A toy robot drives on its front wheels and drags one small wheel behind.

- The wheel turns on a fixed 4.8 mm pin, whose axis is 16 mm above the floor.
- The pin crosses a fork with 21.6 mm between its cheeks at the pin, and 20.8 mm at the top. The fork's plate is 36.9 mm above the axis.
- The wheel carries about 1 N and turns at some 180 rpm over tables and hard floors.
- It must run freely without grease and may not rub on the cheeks with its tread.
- It should look like a small version of a ribbed toy wheel.
- 100,000 a year.

With its axis 16 mm up, the wheel is 32 mm across. It carries so little that ABS on a plain pin will do, and a bearing would add cost for nothing.

The tread is only 10 mm wide, which keeps it well away from the cheeks. The hub alone fills the fork: at 21 mm long it leaves 0.3 mm on each side and stops the wheel wandering or tilting. Its bore is 5.05 mm in the middle and opens toward both ends, so it has at least 0.25 mm of clearance on the pin.

Both halves are alike about the middle plane, where the mould parts, and the tread tapers from there by 1.2 degrees a side. A 1.2 mm web joins hub and rim, with crossed ribs of the same thickness on each face. The rim is 1.5 mm thick. No section is heavy enough to sink, and 56 shallow flutes form the ribbed tread without a slide.

CAD program (CadQuery, mm):

```python
"""Trailing wheel."""

from math import cos, radians, sin, tan
import cadquery as cq

DRAFT = 0.6
WALL = 1.5
FLUTE_R, FLUTE_DEPTH, RIM_DRAFT = 0.7, 0.35, 1.2
TRAIL_D, TRAIL_W, TRAIL_FLUTES, TRAIL_WEB = 32, 10, 56, 1.2
TRAIL_HUB_D, TRAIL_HUB_L, TRAIL_PIN_D = 8, 21, 4.8


def slope(height, draft=DRAFT):
    return abs(height) * tan(radians(draft))


rim_h, web_h, hub_h = TRAIL_W / 2, TRAIL_WEB / 2, TRAIL_HUB_L / 2
rim_r, hub_r = TRAIL_D / 2, TRAIL_HUB_D / 2
pin_r = (TRAIL_PIN_D + 0.25) / 2

# Upper half of the rim, web and hub
wheel = (
    cq.Workplane("XZ")
    .polyline([
        (0, 0),
        (rim_r, 0),
        (rim_r - slope(rim_h, RIM_DRAFT), rim_h),
        (rim_r - WALL, rim_h),
        (rim_r - WALL - slope(rim_h - web_h, RIM_DRAFT), web_h),
        (hub_r - slope(web_h), web_h),
        (hub_r - slope(hub_h), hub_h),
        (0, hub_h),
    ])
    .close()
    .revolve(360, (0, 0, 0), (0, 1, 0))
)

# A ribbed tread, which narrows for draft
flute = cq.Solid.makeCylinder(
    FLUTE_R,
    rim_h + 2,
    cq.Vector(0, 0, -1),
    cq.Vector(-sin(radians(RIM_DRAFT)), 0, cos(radians(RIM_DRAFT))),
)
flutes = (
    cq.Workplane("XY")
    .polarArray(rim_r + FLUTE_R - FLUTE_DEPTH, 180 / TRAIL_FLUTES, 360, TRAIL_FLUTES)
    .eachpoint(lambda loc: flute.moved(loc))
)
wheel = wheel.cut(flutes)

# Spokes: two ribs that cross at the hub
spoke = (
    cq.Workplane("XY")
    .rect(TRAIL_D - 2 * WALL + 0.6, 1.2)
    .extrude(rim_h - 0.5, taper=DRAFT)
)
for angle in (0, 90):
    wheel = wheel.union(spoke.rotate((0, 0, 0), (0, 0, 1), angle))

# Pin hole, widest at the hub's end
wheel = wheel.cut(cq.Workplane(obj=cq.Solid.makeCone(pin_r, pin_r + slope(hub_h), hub_h)))

result = wheel.mirror("XY", union=True)
```
